This shaft drives the face-type ring gear that swings a welding robot's turret, at a reduction of about 5 to 1. It lies level, 44 mm beside the upright axis; measured along it from the plane through that axis, the ring's 66 teeth (module 2.5, 25° pressure angle, made to suit a left-hand 30° helix) are met at about 75 mm, taper roller bearings of 45 × 68 × 15 and 25 × 47 × 15 mm begin at 110 and 176 mm, and a keyed wheel of 25 mm bore sits from 153 to 176 mm. Between the larger bearing and the wheel the shaft passes a 46 mm hole in the gear case, from 135 to 150 mm. The toothed end lies in a 51 mm pocket, and the larger bearing goes on over it. Torque is 79 N m rated and 128 N m at the peak, at 220 rpm in grease, for 2,000 robots a year.

Hard teeth and a tough core point to 16MnCr5: turned, hobbed, case-hardened, then ground on the seats. Last, each pinion is lapped together with its ring, and the two stay a pair. Pinion and shaft are one piece, because a bored pinion of this size would have little metal left round a shaft.

Thirteen teeth on 66 give 5.08 to 1. With the 30° helix the tip diameter is 44 mm, so it clears the pocket and the 45 mm bearing slides over it to a 52 mm shoulder. The teeth are 27 mm long, from 59.5 to 86.5 mm, which spans the contact at 75.

The pinion overhangs its bearing, so the neck behind it should be stiff. It swells from the root on a 70 mm arc, which stays under the hob as it runs out. Behind the shoulder the shaft steps to 42 mm, then to 25 mm for the wheel and the far bearing, with a seat for an 8 × 20 mm key.

CAD program (CadQuery, mm):

```python
"""Pinion shaft of the turret's axis, J1. It stands on end here: z runs along the shaft, from the plane through the turret's axis."""

import math
import cadquery as cq

SEAT = 0.01  # k5 under a bearing's inner ring (twice that: m5), N7 round its outer ring
KEYS = {9: (3, 1.8, 1.4), 10: (3, 1.8, 1.4), 14: (5, 3, 2.3), 15: (5, 3, 2.3), 22: (6, 3.5, 2.8), 25: (8, 4, 3.3)}  # DIN 6885, by shaft: width, depth in the shaft, depth in the hub
SIDE = "XZ"  # half sections are drawn on it: its y runs along the shaft


def polar(radius, angle):
    return radius * math.cos(math.radians(angle)), radius * math.sin(math.radians(angle))


def steps(start, *lengths):
    """Points (d, z) of a stepped contour: from start, each diameter up to its station."""
    stations = [start, *(z for _, z in lengths)]
    return [point for (d, z), before in zip(lengths, stations) for point in ((d, before), (d, z))]


class Round:
    """A turned shape: its outer contour as points (d, z), z rising."""

    def __init__(self, outside, edge):
        self.outside = outside
        self.edge = edge

    def outline(self):
        """The half section (r, z), its outer corners chamfered."""
        axis = [(0, self.outside[-1][1]), (0, self.outside[0][1])]
        ring, out = [cq.Vector(d / 2, z) for d, z in self.outside + axis], []
        for a, b, c in zip(ring[-1:] + ring, ring, ring[1:] + ring[:1]):
            u, v = (b - a).normalized(), (c - b).normalized()
            size = min(self.edge, 0.3 * (b - a).Length, 0.3 * (c - b).Length)
            out += [b - u * size, b + v * size] if b.x > 0 and u.cross(v).z > 0.99 and size > 0.1 else [b]
        return [(round(p.x, 3), round(p.y, 3)) for p in out]


class Spur:
    """Involute teeth from station start to end, one of them starting on +x; addendum and profile shift are in modules, and a negative helix is left-handed."""
    pressure = 25

    def __init__(self, module, teeth, start, end, addendum=1, shift=0, helix=0):
        self.module = module
        self.teeth = teeth
        self.start = start
        self.end = end
        self.addendum = addendum
        self.shift = shift
        self.helix = helix

    @property
    def pitch(self):
        return self.module * self.teeth / math.cos(math.radians(self.helix))

    @property
    def base(self):
        return self.pitch / math.hypot(1, math.tan(math.radians(self.pressure)) / math.cos(math.radians(self.helix)))

    @property
    def tip(self):
        return self.pitch + 2 * (self.shift + self.addendum) * self.module

    @property
    def root(self):
        return self.pitch + 2 * (self.shift - 1.25) * self.module

    @property
    def backlash(self):
        return 0.015 + 0.0002 * self.pitch

    def wound(self, station):
        """How far the teeth have wound round at that station, in degrees."""
        return math.degrees(2 * (station - self.start) * math.tan(math.radians(self.helix)) / self.pitch)

    def half(self, d):
        """Half a tooth's thickness on that diameter, in radians."""
        pressure, involute = math.radians(self.pressure), lambda a: math.tan(a) - a
        on_pitch = (math.pi / 2 + 2 * self.shift * math.tan(pressure)) / self.teeth - self.backlash / self.pitch
        return on_pitch + involute(math.acos(self.base / self.pitch)) - involute(math.acos(min(self.base / d, 1)))


class Flare:
    """The neck between a pinion and the shoulder at that station. It swells from the root diameter on an arc that stays under the hob, and has a fillet at each end."""

    def __init__(self, pinion, shoulder, radius=30, fillet=1):
        self.pinion = pinion
        self.shoulder = shoulder
        self.radius = radius
        self.fillet = fillet

    @property
    def centres(self):
        """(r, z) of the centres of the first fillet, the arc and the second fillet."""
        r, z = self.pinion.root / 2 - 0.05, self.pinion.end + self.fillet
        end = self.shoulder - self.fillet
        return (
            cq.Vector(r + self.fillet, z),
            cq.Vector(r + self.radius, z),
            cq.Vector(r + self.radius - math.sqrt((self.radius - self.fillet) ** 2 - (end - z) ** 2), end),
        )


class Key:
    """A parallel key on +x of a shaft."""

    def __init__(self, shaft, middle, length):
        self.shaft = shaft
        self.middle = middle
        self.length = length


J1_PINION = Spur(2.5, 13, 59.5, 86.5, 0.8, 0.5, -30)
J1_NEAR = 110
J1_PINION_SHAFT = Round(steps(J1_PINION.end, (J1_PINION.tip, J1_NEAR + 1), (45 + 2 * SEAT, 125), (52, 132), (42, 153), (25 + 2 * SEAT, 191)), edge=0.3)
J1_FLARE = Flare(J1_PINION, J1_NEAR + 1, 70)
J1_WHEEL_KEY = Key(25, 164.5, 20)


def turn(outline):
    """Revolves a half section of points (r, z) about z."""
    return cq.Workplane(SIDE).polyline(outline).close().revolve(360, (0, 0), (0, 1))


def teeth(gear):
    """The rim of involute teeth, solid to the axis."""
    step, count = 360 / gear.teeth, 8
    sizes = [gear.root + (gear.tip - gear.root) * (k / (count - 1)) ** 1.5 for k in range(count)]

    def flank(k, side):
        return [polar(d / 2, k * step + side * math.degrees(gear.half(d))) for d in sizes]

    rim = cq.Workplane("XY", origin=(0, 0, gear.start)).moveTo(*flank(0, -1)[0])
    for k in range(gear.teeth):
        up, down = flank(k, -1), flank(k, 1)[::-1]
        if k:
            rim = rim.lineTo(*up[0])
        rim = rim.spline(up[1:], includeCurrent=True).lineTo(*down[0]).spline(down[1:], includeCurrent=True)
    return rim.close().twistExtrude(gear.end - gear.start, gear.wound(gear.end))


def flared(neck):
    """The relief that turns the neck behind a pinion."""
    first, centre, second = neck.centres
    out = neck.pinion.tip
    swell_end = second + (second - centre).normalized() * neck.fillet
    return (
        cq.Workplane(SIDE)
        .moveTo(first.x + out, neck.pinion.end)
        .lineTo(first.x, neck.pinion.end)
        .tangentArcPoint((first.x - neck.fillet, first.y), relative=False)
        .tangentArcPoint((swell_end.x, swell_end.y), relative=False)
        .tangentArcPoint((second.x, neck.shoulder), relative=False)
        .lineTo(second.x + out, neck.shoulder)
        .close()
        .revolve(360, (0, 0), (0, 1))
    )


def key_seat(key):
    width, depth, _ = KEYS[key.shaft]
    return (
        cq.Workplane("YZ", origin=(key.shaft / 2 - depth, 0, key.middle))
        .slot2D(key.length, width, 90)
        .extrude(depth + 1)
    )


shape = J1_PINION_SHAFT
neck = J1_FLARE
key = J1_WHEEL_KEY

result = (
    turn(shape.outline())
    .cut(flared(neck))
    .union(teeth(neck.pinion))
    .cut(key_seat(key))
)
```
